This adapter joins a gas meter's head to its probe. It is also the second gas barrier: if a sensor sheath leaks, 25 bar climbs the stem and must stop here. Four thin leads pass through, to be sealed in epoxy poured on a 3 mm silicone bung, 12.3 mm across.

Heights are from the shoulder of the stem collar:
- **Collar:** shoulder 29 mm wide. Its plug is 25.9 mm in diameter up to 16 mm, then 23.8 mm up to 30 mm, with a 20 x 2.5 O-ring at 24 mm. Four M4 threads at 90° lie at 11.5 mm, for pan-head screws. The head must be settable in 90° steps.
- **Housing:** neck face at 54 mm, thread M27 x 1.5 from 57 to 71.5 mm, then a smooth 22 mm bore from 89.3 to 100 mm. An M4 lock screw presses inwards at 85 mm.

Outdoors, IP65, -20 to 45 °C. 3,000 a year.

Nearly everything here lies on one axis, so the adapter is turned from 304, then milled and drilled.

- **Socket:** 26 mm, stepping down to 24 mm above the screw holes. The collar's O-ring passes the holes without touching them, then is squeezed 20%.
- **Screws:** four 4.5 mm holes at 90° give the head its steps; flats seat the screw heads. In a leak, gas lifts the adapter with 452 mm² x 2.5 MPa = 1,131 N, or 283 N a screw.
- **Epoxy cup:** 12 mm wide, above an 8 mm lead hole. Gas pushes the epoxy up with 113 mm² x 2.5 MPa = 283 N. An undercut narrows from 13 to 12 mm in that direction, so pressure wedges the plug tighter.
- **Top:** an M27 x 1.5 thread, then a 21.9 mm pilot for the lock screw to press on. A 19 x 2 O-ring above that screw, squeezed 25%, keeps out rain that enters by its hole.
- **Hexagon:** 41 mm across flats, to hold the adapter while the housing is screwed on.

The part in FreeCAD (millimetres):

```python
"""Neck adapter."""

import math
import FreeCAD as App
import Part
from FreeCAD import Vector

M27 = (27, 1.5, 3)  # diameter, pitch, relief: width of the groove at its end
EDGE = 0.5  # usual chamfer
PLUG_D = 26
PLUG_L = 30
PLUG_STEP = 16
PLUG_SEAL_D = 24
SLEEVE_D, SCREW_Z, SCREW_R, SCREW_FLAT, ADAPTER_AF, ADAPTER_HEX = 35, 11.5, 17, 9, 41, (32, 54)
PILOT_D, PILOT_L, NECK_THREAD, LEAD_HOLE = 22, 45, 15, 8
POT_D, POT_L, POT_KEY_D, POT_KEY, BUNG_T = 12, 15, 13, (1, 3, 7), 3  # line pressure wedges the potting into a conical undercut
NECK_RING, NECK_RING_Z = (19, 2), ADAPTER_HEX[1] + 40.5  # above the lock screw's hole
ADAPTER_L = ADAPTER_HEX[1] + PILOT_L


def stud(thread, tip, shoulder):
    """Outline (diameter, z) of a male thread from its chamfered tip to its relief groove."""
    d, pitch, relief = thread
    root, way = round(d - 1.5 * pitch, 1), math.copysign(1, shoulder - tip)
    end = shoulder - way * relief
    return [(d - 1.4 * pitch, tip), (d, tip + way * 0.7 * pitch), (d, end), (root, end), (root, shoulder)]


def section(outside, inside):
    """Half section between two outlines that run the same way."""
    points = [Vector(d / 2, 0, z) for d, z in outside + inside[::-1]]
    return Part.Face(Part.makePolygon(points + points[:1]))


def hexagon(across, low, high):
    """Hexagon bar, two flats facing y."""
    radius = across / math.sqrt(3)
    points = [Vector(radius * math.cos(math.radians(a)), radius * math.sin(math.radians(a)), low) for a in range(0, 360, 60)]
    return Part.Face(Part.makePolygon(points + points[:1])).extrude(Vector(0, 0, high - low))


def corners(across, low, high):
    """Outline that chamfers both ends of a hexagon at 30 degrees."""
    return [(across - 1, low), (across + 7, low + 2.3), (across + 7, high - 2.3), (across - 1, high)]


POT_OUT = [(POT_D, 0), *zip((POT_D, POT_KEY_D, POT_D), POT_KEY), (POT_D, POT_L)]
ADAPTER_LOW = [(SLEEVE_D - 2, 0), (SLEEVE_D, 1), (SLEEVE_D, ADAPTER_HEX[0])] + corners(ADAPTER_AF, *ADAPTER_HEX)[:2]
PILOT_FIT, NECK_GROOVE = PILOT_D - 0.1, (NECK_RING_Z + 1.4, NECK_RING_Z - 1.4)
ADAPTER_HIGH = [(PILOT_FIT - 1, ADAPTER_L), (PILOT_FIT, ADAPTER_L - EDGE), (PILOT_FIT, NECK_GROOVE[0]), *((NECK_RING[0], z) for z in NECK_GROOVE),
                (PILOT_FIT, NECK_GROOVE[1]), (PILOT_FIT, ADAPTER_HEX[1] + NECK_THREAD),
                *stud(M27, ADAPTER_HEX[1] + NECK_THREAD, ADAPTER_HEX[1]), *corners(ADAPTER_AF, *ADAPTER_HEX)[:1:-1]]
ADAPTER_SOCKET = [(PLUG_D + 1.2, 0), (PLUG_D, 1.5), (PLUG_D, PLUG_STEP + EDGE), (PLUG_SEAL_D, PLUG_STEP + 3.5), (PLUG_SEAL_D, PLUG_L + 1), (LEAD_HOLE, PLUG_L + 1)]
POT_Z = ADAPTER_L - POT_L

cup = [(LEAD_HOLE, POT_Z - BUNG_T), (POT_D, POT_Z - BUNG_T), *((d, POT_Z + z) for d, z in POT_OUT[1:])]
adapter = section(ADAPTER_LOW + ADAPTER_HIGH[::-1], ADAPTER_SOCKET + cup).revolve(Vector(0, 0, 0), Vector(0, 0, 1), 360)
adapter = adapter.common(hexagon(ADAPTER_AF, 0, ADAPTER_L).rotated(Vector(0, 0, 0), Vector(0, 0, 1), 30))

flat = Part.makeBox(2, SCREW_FLAT, SCREW_FLAT, Vector(SCREW_R, -SCREW_FLAT / 2, SCREW_Z - SCREW_FLAT / 2))
hole = Part.makeCylinder(2.25, 6, Vector(SCREW_R, 0, SCREW_Z), Vector(-1, 0, 0))
for angle in range(0, 360, 90):
    for tool in (flat, hole):
        adapter = adapter.cut(tool.rotated(Vector(0, 0, 0), Vector(0, 0, 1), angle))

result = adapter
Part.show(result)
```
